The camera of a drone hangs ahead of its nose, and this bracket carries it from the body's flat underside.

- Datum: the line between two M4 screws that go up into the underside, 60 mm apart.
- The body's front edge lies 12 mm ahead of that line.
- The camera's hanger is a plate that bolts on from the front against a face 42 mm ahead of the line. It has two M3 screws 58 mm apart, 11.3 mm below the underside.
- The hanger's side cheeks reach back past this face, 67 mm apart inside, and end 6.1 mm below the underside, where they should find a stop when the camera is knocked.
- Camera and hanger weigh under 0.2 kg. Vibration, rain.
- 50 a year.

Two faces at right angles have to be joined, one under the body and one in front. Sintered PA12 gives both in one piece without tooling, which suits 50 a year.

A plate 76 mm wide, 50 mm long and 6 mm thick lies under the body and reaches 42 mm forward of its screws. The camera weighs so little that stress in flight stays below 1 MPa. The thickness is for knocks: the hanger's cheeks then bear on the plate's underside and not on the two small screws.

At the front the plate turns down into a block 10 mm thick, which reaches 17.3 mm below the body. That gives depth for M3 heat-set inserts, since threads cut in nylon would wear with each removal. The block is 66.6 mm wide, so the cheeks pass with 0.2 mm on each side and keep the hanger straight.

A window of 40 x 10 mm opens the plate behind the block.

CAD program (CadQuery, mm):

```python
"""Camera boom. Forward is -y; the line between the two M4 screws lies at y = -150, on the body's underside at z = -36.7."""

import cadquery as cq

SLIP = 0.2
CLEAR = {2: 2.4, 3: 3.4, 4: 4.5, 5: 5.5, 6: 6.6}
PLAN = ((124, 40), (113, 110), (88, 135), (64, 162))
NOSE_Y = PLAN[-1][1]
PLATE = 1.2
FLOOR_Z = -35.5
BELLY_Z = FLOOR_Z - PLATE
CHIN_X, CHIN_Y = 30, 150
BOOM_HALF, BOOM_Y, BOOM, HANGER_SCREW = 38, (-192, -142), 6, (29, -48)
CHEEK = 4.5
Y = cq.Vector(0, 1, 0)
BOTH = (1, -1)


def span(half):
    return -half, half


def block(x, y, z, radius=0):
    """A block between the given bounds; its upright corners have the radius."""
    body = cq.Workplane("XY", origin=(x[0], y[0], z[0])).box(
        x[1] - x[0], y[1] - y[0], z[1] - z[0], centered=False
    )
    return body.edges("|Z").fillet(radius) if radius else body


def insert_hole(d, length, mouth, way):
    """The hole for a heat-set insert, with room for the screw's tip."""
    return cq.Workplane(cq.Plane(origin=mouth, normal=way)).circle((d + 1) / 2).extrude(length + 2)


result = (
    block(span(BOOM_HALF), BOOM_Y, (BELLY_Z - BOOM, BELLY_Z), 3)
    .union(block(span(BOOM_HALF - CHEEK - SLIP), (BOOM_Y[0], BOOM_Y[0] + 10), (HANGER_SCREW[1] - 6, BELLY_Z)))
    .cut(block(span(20), (BOOM_Y[0] + 14, -NOSE_Y - 6), (BELLY_Z - BOOM, BELLY_Z), 3))
    .cut(
        cq.Workplane("XY", origin=(0, 0, BELLY_Z))
        .pushPoints([(s * CHIN_X, -CHIN_Y) for s in BOTH])
        .circle(CLEAR[4] / 2)
        .extrude(-BOOM)
    )
)
for s in BOTH:
    result = result.cut(insert_hole(3, 6, (s * HANGER_SCREW[0], BOOM_Y[0], HANGER_SCREW[1]), Y))
```
